- Carries two glass condensate traps behind a lab instrument. The user screws the jars off downwards by hand.
- Datum: x from the cabinet's middle, y rearwards from the chamber axis, z from the bench.
- Rear wall: outer face at y = 416.5, M4 nuts at x = 0, 77.5 and 155, z = 170.
- Trap heads: 55 mm across, centred at x = 35 and 120, y = 450. Each hangs by two bosses 17 mm before and behind its centre, for 3.5 mm tapping screws from above; boss tops at z = 182.
- Each head has two hose elbows, 12 mm left and right of its centre, screwed in from above: necks 9.7 mm across, with hexagons 11 across flats from z = 184.5 upwards.
- Hoses enter the wall at z = 196 through grommets 21 mm across.
- Load: 4 N per full trap, plus a 50 N downward pull on a jar.
- Occasional drips; 800 a year.

An angle bracket does the job with one bend. It is 1.5 mm galvanised DX51D, laser-cut and folded.

- The plate lies on the heads' bosses at z = 182 and reaches 60.5 mm out from the wall. Its outer corners are rounded to 6 mm because hands pass them.
- The wall flange points down, since the hoses enter the wall just above the plate.
- The three wall screws fall beside and between the heads, where a driver reaches them.
- Holes of 15 mm pass the elbows' 9.7 mm necks with room to spare. The hexagons stand 1 mm above the plate and turn freely.
- With 58 N at 33.5 mm from the wall, the 171 mm wide bend sees 58 × 33.5 / (171 × 1.5² / 6) = 30 MPa. That is far below yield, so no side gussets are needed.

The part in build123d (millimetres):

```python
"""Trap shelf."""

import math
from build123d import *

UP, DOWN, LEFT, RIGHT, FORE, AFT = (0, 0, 1), (0, 0, -1), (-1, 0, 0), (1, 0, 0), (0, -1, 0), (0, 1, 0)
CUT = Mode.SUBTRACT
CLEAR = {3: 3.4, 4: 4.5, 5: 5.5, 6: 6.6}  # clearance holes
HALF = 174.5
FLOOR = 12
DECK = 250
HOOD_Z = 226
REAR = 416.5
SHEET = 1.5
PANEL_T = 1
STRONG_T = 2
BED = FLOOR + SHEET
PAINT = 0.2
FRAME_Y, FLANGE_Y = -215, -188
LEG_X = 163
LEG_Y = 121.5
LEG_END = 35
ROOF_X = (-70.5, 97.5)
SLOPE = 42
CROWN = 1700
CREASE_Y = -188.5
PANEL = Plane((0, CREASE_Y, DECK), RIGHT, (0, -math.sin(math.radians(SLOPE)), math.cos(math.radians(SLOPE))))
KEYS_X, KEY_COLUMN, KEY_ROW, KEY_MID = 104, 32, 12.8, -38.5
KEY_SEAT = -3.5
KEY_FLANGE = 1
SWITCH_H = 5
KEY_SPOTS = [((c - 1.5) * KEY_COLUMN, r * KEY_ROW) for c, r in [(0, 1), (0, 0), (0, -1), (1, 1), (1, 0), (1, -1), (2, -1), (3, 1)]]
VIEW_AT = (-114, -42)
PCB = 1.6
STANDOFF = 10
KEY_GAP = 0.7
LCD_Z, TAB_Z = -10.6, -30
KEY_Z = KEY_SEAT - KEY_GAP - KEY_FLANGE
KEY_BOARD_Z = KEY_Z - SWITCH_H
KEY_BOARD_HOLES = [(x * KEY_COLUMN, y * 19) for x in (-1, 1) for y in (-1, 1)]
MAIN_BOARD_HOLES = [(x, y) for x in (-75, 12, 75) for y in (-45, 45)]
LCD_HOLES = [(x, y) for x in (-40, 40) for y in (-14, 14)]
TAB_HOLES = [(x, y) for x in (-163, 163) for y in (-46, -6)]
LID_TOP = 284
TAIL_HALF = 101
PIVOT_Y = 187
PIVOT_Z = 276
BEVEL = 4.5
HINGE_T = 3
HINGE_X = TAIL_HALF + 2
HINGE_Y = (167, 268)
STOP = 8
STOP_Y = 181
WINDOW_T = 20
WINDOW_SEAT = 17
APRON = (90, 179)
WINDOW_Z = LID_TOP - BEVEL - WINDOW_T
SEAT_Z = WINDOW_Z + WINDOW_SEAT
WINDOW_HOLES = [(s * x, y) for s in (-1, 1) for x, y in ((120, -148), (50, 168))]
LATCH_X, LATCH_Y = -83, -168
BOLT_Z = 231
POST_X, POST_Y, STAY_Y, STAY_L = -155, -156, -130, 4.7
SHELL_R = 163
DRAFT = 2
PAN_Z = 135
PAN_T = 12
WELL_Z = 112
RING_R = 66
BOSS_XY = 92
PLATE_R = 62
PLATE_T = 5
DISC_T = 6
DISC_HUB = (22, 18.5)
SET_Z = 14
MAGNET, MAGNET_R, AIR_GAP = (15, 5), 26, 1.5  # north and south alternate; the coupling pulls 21 N and slips at 0.26 N m
MOTOR_SHAFT = 25
HAT_X = 42
PAN_UNDER, CLOSURE_Z, DISC_Z = PAN_Z - PAN_T, WELL_Z - STRONG_T, WELL_Z + AIR_GAP
MOTOR_Z = CLOSURE_Z - AIR_GAP - MOTOR_SHAFT  # the motor's disc is set flush with the shaft's tip
ROTOR_Z = 200
ROTOR_TURN = 22
HUB_SCREW_R = 22
TRAP_X, TRAP_Y, SHELF_Z, PORT_X = (120, 35), 450, 182, 12
HOSE_Z = SHELF_Z + 14
BARB = 26
PUMP_Y, MOUNT_H, PUMP_FOOT, PUMP_PORTS, PORT_TURN = 265, 20, 8, (105, 35), 45  # the ports are turned aside, so that their hoses bow
FAN_X, FAN_Z, FAN_PITCH, INLET_X, INLET_Z = -58, 160, 71.5, -135, 70
RING_T = 0.8  # a ring terminal


def spot(x, y, z, way=UP):
    """A place whose z axis points that way."""
    return Plane((x, y, z), z_dir=way).location


def ring(r, count, start, z, way=UP):
    return [spot(r * math.cos(a), r * math.sin(a), z, way) for a in (math.radians(start + k * 360 / count) for k in range(count))]


def on_crown(x, y):
    """The plane that touches the bezel's face there."""
    return PANEL.location * Pos(0, y, -CROWN) * Rot(0, math.degrees(math.asin(x / CROWN)), 0) * Pos(0, 0, CROWN)


def on_shell(angle, z):
    """A place on the chamber's outside, facing out."""
    return Rot(0, 0, angle) * Plane((SHELL_R - (DECK - z) * math.tan(math.radians(DRAFT)), 0, z), AFT, RIGHT).location


def behind(screws, grip):
    """The places of the nuts for these screws."""
    return [p * Pos(0, 0, -grip) * Rot(180, 0, 0) for p in screws]


KEYS, DISPLAY, OVER = on_crown(KEYS_X, KEY_MID), on_crown(*VIEW_AT), Rot(180, 0, 0)
BOARD = Pos(15, -132, FLOOR + STANDOFF)
ROTOR, PUMP = Rot(0, 0, ROTOR_TURN), Pos(0, PUMP_Y, BED + MOUNT_H)
UPPER_DISC, LOWER_DISC = ROTOR * Pos(0, 0, DISC_Z), ROTOR * Pos(0, 0, CLOSURE_Z - AIR_GAP) * OVER
SUCTION, VENT, FILTER, GAUGE = on_shell(45, 230), on_shell(90, 208), spot(-137, 240, DECK), spot(-HALF, 195, 222, LEFT)
FAN, INLET = (Plane((x, y, z), side, way).location for x, y, z, side, way in
              ((FAN_X, REAR - SHEET, FAN_Z, RIGHT, FORE), (INLET_X, REAR, INLET_Z, LEFT, AFT)))
HALL = spot(HAT_X, 0, 97, RIGHT)
PUMP_BARBS = [Pos(x, 0, HOSE_Z - BED - MOUNT_H) * Rot(0, 0, PORT_TURN) * spot(0, 7, 0, AFT) for x in PUMP_PORTS]
AT = {
    "Foot": [spot(x, y, FLOOR) for x in (-145, 145) for y in (-150, 380)],
    "Leg screw": [spot(x, s * y, FLOOR, DOWN) for s in (1, -1) for x in (LEG_X - 13, 13 - LEG_X) for y in (LEG_END + 9, LEG_Y - 13)],
    "Frame screw": [spot(x, FRAME_Y + 13, FLOOR, DOWN) for x in (-130, 50, 130)],
    "Post screw": [spot(x, POST_Y - 13, FLOOR, DOWN) for x in (-135, -90)],
    "Stay stud": [spot(POST_X + x, STAY_Y, DECK, DOWN) for x in (9, 29)],
    "Side screw": [spot(s * HALF, y, FLOOR + 14, (s, 0, 0)) for s in (1, -1) for y in (-110, 80, 250, 300, 390)],
    "Front screw": [spot(s * HALF, FLANGE_Y - 12, z, (s, 0, 0)) for s in (1, -1) for z in (40, 135)],
    "Lip screw": [spot(x, REAR + SHEET, HOOD_Z - 11, AFT) for x in (-100, 75)],
    "Shelf screw": [spot(x, REAR + SHEET, SHELF_Z - 12, AFT) for x in (0, 77.5, 155)],
    "Hinge screw": [spot(s * (HINGE_X - 12.5), y, DECK + HINGE_T) for s in (1, -1) for y in (HINGE_Y[0] + 7, HINGE_Y[1] - 8)],
    "Stop screw": [spot(x, STOP_Y + STOP / 2, DECK - SHEET, DOWN) for x in (-70, 70)],
    "Leaf screw": [spot(s * (APRON[0] + HINGE_T), y, SEAT_Z - WINDOW_SEAT / 2, (s, 0, 0)) for s in (1, -1) for y in (151, APRON[1] - 7)],
    "Roof screw": [spot(x, -100, FLOOR, DOWN) for x in (ROOF_X[0] - 9, ROOF_X[1] + 9)],
    "Pump mount": [spot(x, PUMP_Y + y, BED) for x in (-110, 110) for y in (-55, 55)],
    "Chamber screw": [spot(x, y, WELL_Z - SHEET, DOWN) for x in (BOSS_XY, -BOSS_XY) for y in (-BOSS_XY, BOSS_XY)],
    "Plate screw": ring(PLATE_R - 7, 4, 45, PAN_Z + PLATE_T),
    "Closure screw": [p for p in ring(RING_R - 7, 8, 22.5, CLOSURE_Z, DOWN) if abs(p.position.X) < HAT_X],
    "Hat screw": [p for p in ring(RING_R - 7, 8, 22.5, CLOSURE_Z - SHEET, DOWN) if abs(p.position.X) > HAT_X],
    "Motor screw": ring(32, 4, 45, MOTOR_Z + SHEET),
    "Hub screw": [ROTOR * p for p in ring(HUB_SCREW_R, 4, 15, ROTOR_Z)],
    "Window screw": [spot(x, y, WINDOW_Z, DOWN) for x, y in WINDOW_HOLES],
    "Tongue screw": [spot(LATCH_X - x, LATCH_Y, WINDOW_Z - STRONG_T, DOWN) for x in (13, 24)],
    "Pivot": [spot(s * TAIL_HALF, PIVOT_Y, PIVOT_Z, (s, 0, 0)) for s in (1, -1)],
    "Bezel screw": [PANEL.location * Pos(x, y, TAB_Z - SHEET) * OVER for x, y in TAB_HOLES],
    "Key board screw": [KEYS * Pos(x, y, KEY_BOARD_Z - PCB) * OVER for x, y in KEY_BOARD_HOLES],
    "Display screw": [DISPLAY * Pos(x, y, LCD_Z - PCB) * OVER for x, y in LCD_HOLES],
    "Main board screw": [BOARD * Pos(x, y, PCB) for x, y in MAIN_BOARD_HOLES],
    "Standoff": [BOARD * Pos(x, y, -STANDOFF) for x, y in MAIN_BOARD_HOLES],
    "Latch screw": [spot(LATCH_X - x, POST_Y + SHEET, z, AFT) for x, z in ((13, BOLT_Z), (29, BOLT_Z), (7, 205), (19, 205))],
    "Head screw": [spot(x, TRAP_Y + y, SHELF_Z + SHEET) for x in TRAP_X for y in (-17, 17)],
    "Fan screw": [FAN * Pos(x * FAN_PITCH / 2, y * FAN_PITCH / 2, -SHEET) * OVER for x in (-1, 1) for y in (-1, 1)],
    "Elbow": [Pos(x + s * PORT_X, TRAP_Y, SHELF_Z) * Rot(0, 0, 180 * (x + s == min(TRAP_X) - 1)) for x in TRAP_X for s in (1, -1)],
    "Earth stud": [spot(-100, 385, FLOOR), spot(-140, REAR, 170, FORE), spot(120, -145, FLOOR), spot(-140, 295, HOOD_Z, DOWN), spot(HALF, -145, 80, LEFT)],
    "Earth screw": [spot(0, -78, PAN_UNDER - RING_T, DOWN)],
    "Key switch": [KEYS * Pos(x, y, KEY_BOARD_Z) * Rot(0, 0, 90 * (y > 0 < x)) for x, y in KEY_SPOTS],
    "Magnet": [disc * p for disc in (UPPER_DISC, LOWER_DISC) for p in ring(MAGNET_R, 4, 45, DISC_T - MAGNET[1])],
    "Set screw": [disc * spot(DISC_HUB[0] / 2 + 0.2, 0, SET_Z, RIGHT) for disc in (UPPER_DISC, LOWER_DISC)],
}
AT["Foot screw"] = [p * Pos(0, 0, -3.4) * OVER for p in AT["Foot"]]
AT["Foot nut"] = [p * Pos(0, 0, SHEET) for p in AT["Foot"]]
AT["Grommet"] = [spot(p.position.X, REAR, HOSE_Z, AFT) for p in AT["Elbow"][:3]]
AT["Mount washer"] = behind(AT["Pump mount"], SHEET)
AT["Earth nut"] = [p * Pos(0, 0, SHEET) for p in AT["Earth stud"]]
AT["Earth lock nut"] = [p * Pos(0, 0, 3.2 + RING_T * (1 if k else 3)) for k, p in enumerate(AT["Earth nut"])]  # the ring terminals lie between the nuts
for _name, _seat, _rise in (("Mount screw", "Mount washer", 1), ("Mount nut", "Pump mount", MOUNT_H + PUMP_FOOT),
                            ("Stay nut", "Stay stud", SHEET), ("Stay lock nut", "Stay stud", STAY_L + SHEET)):
    AT[_name] = [p * Pos(0, 0, _rise) for p in AT[_seat]]
AT["Sensor nut"], AT["Pivot washer"] = [HALL], AT["Pivot"]
AT["Hose clamp"] = [SUCTION * Pos(0, 0, 32), SUCTION * spot(22, 0, 11, RIGHT), VENT * spot(27, 0, 18, RIGHT), *behind([FILTER, GAUGE], 23),  # at the barbs' tips
                    *[PUMP * p * Pos(0, 0, BARB - 7) for p in PUMP_BARBS], *[p * spot(0, -BARB, HOSE_Z - SHELF_Z, FORE) for p in AT["Elbow"][:3]]]
for _name in ("Leg", "Frame", "Post", "Roof", "Side", "Front", "Lip", "Shelf", "Hinge", "Fan"):
    _under = {"Side": PAINT + SHEET, "Front": PAINT + SHEET + PANEL_T, "Hinge": HINGE_T, "Fan": 25}.get(_name, SHEET)
    AT[f"{_name} nut"] = behind(AT[f"{_name} screw"], SHEET + _under)


def fold(plane, line, start, end, t=SHEET, inside=1):
    """A strip of sheet about a middle line in the plane, bent at so many thicknesses inside, from start to end along the plane's normal."""
    with BuildPart() as strip:
        with BuildSketch(plane.offset(start)):
            with BuildLine():
                FilletPolyline(*line, radius=(inside + 0.5) * t)
            trace(line_width=t)
        extrude(amount=end - start, dir=plane.z_dir)
    return strip.part


def pierce(places, d, reach=5):
    """Holes through the sheet at these places."""
    with Locations(*places):
        Cylinder(d / 2, 2 * reach, mode=CUT)


y, z = REAR + SHEET / 2, SHELF_Z + SHEET / 2
with BuildPart() as shelf:
    add(fold(Plane.YZ, [(y, SHELF_Z - 21), (y, z), (TRAP_Y + 27, z)], min(TRAP_X) - 43, max(TRAP_X) + 43))
    fillet(shelf.edges().filter_by(Axis.Z).group_by(Axis.Y)[-1], 6)
    pierce(AT["Shelf screw"], CLEAR[4])
    pierce(AT["Head screw"], 4)
    pierce(AT["Elbow"], 15)

result = shelf.part
```
